A motion-control board needs a carrier on the back of a gantry beam. One per machine, ten machines a year.

Look at the beam from behind. It is 50 mm high, with two M4 threads 130 mm apart, 37 mm above its lower edge. Take the point midway between them as the centre line. An upright stands 90 mm to the left of it.

The board measures 160 × 100 × 1.6 mm, with six 3.2 mm holes: three columns 75 mm apart, two rows 90 mm apart. Its middle belongs on the centre line, 25 mm below the beam's lower edge, and it needs at least 7 mm of air behind it.

On the side that faces the beam, a cable clamp with one M4 screw sits 20 mm left of the board's middle and 44 mm below it. Plugs are pushed on from behind with up to 40 N, the lowest 65 mm below the beam's edge.

A flat sheet is enough, since the beam's face already gives a plane to bolt to. I cut it by laser from 2 mm 5052 aluminium, 170 × 128 mm with 3 mm corners. It reaches 85 mm to the left, 5 mm short of the upright.

Two 4.5 mm holes near the top edge meet the beam's threads. Six 4.2 mm holes take clinched M3 standoffs, 10 mm long, which stand 8 mm out of the sheet and give the board its air. A 5.4 mm hole takes a clinched M4 nut for the cable clamp. So no thread has to be cut in thin sheet, and nobody needs to hold a nut behind the plate.

Pushing on a plug bends the sheet over the beam's lower edge, where no hole weakens it. 40 N × 65 mm / (170 × 2² / 6) gives 23 MPa, and the plug gives way by less than 1 mm. That is stiff enough to plug in by hand.

The model, in CadQuery:

```python
"""Board plate, seen from behind with y up. The origin is at the board's middle, 25 mm below the beam's lower edge; z = 0 is the face that lies on the beam."""

import cadquery as cq

SIDES = (-1, 1)
CLEAR = {3: 3.4, 4: 4.5, 5: 5.5, 6: 6.6}
CLINCH_HOLE = {3: 4.2, 4: 5.4}
SHEET_T = 2
BOARD_CLAMP = (-20, -44)
BOARD_HOLES = [(x, s * 45) for x in (-75, 0, 75) for s in SIDES]
BOARD_PLATE, BOARD_PLATE_UP, BOARD_PLATE_SCREWS = (170, 128), 9, (130, 62)

plate = (
    cq.Workplane("XY")
    .center(0, BOARD_PLATE_UP)
    .rect(*BOARD_PLATE)
    .extrude(SHEET_T)
    .edges("|Z")
    .fillet(3)
)

holes = (
    cq.Workplane("XY")
    .pushPoints(BOARD_HOLES)
    .circle(CLINCH_HOLE[3] / 2)
    .pushPoints([BOARD_CLAMP])
    .circle(CLINCH_HOLE[4] / 2)
    .pushPoints([(s * BOARD_PLATE_SCREWS[0] / 2, BOARD_PLATE_SCREWS[1]) for s in SIDES])
    .circle(CLEAR[4] / 2)
    .extrude(SHEET_T)
)

result = plate.cut(holes)
```
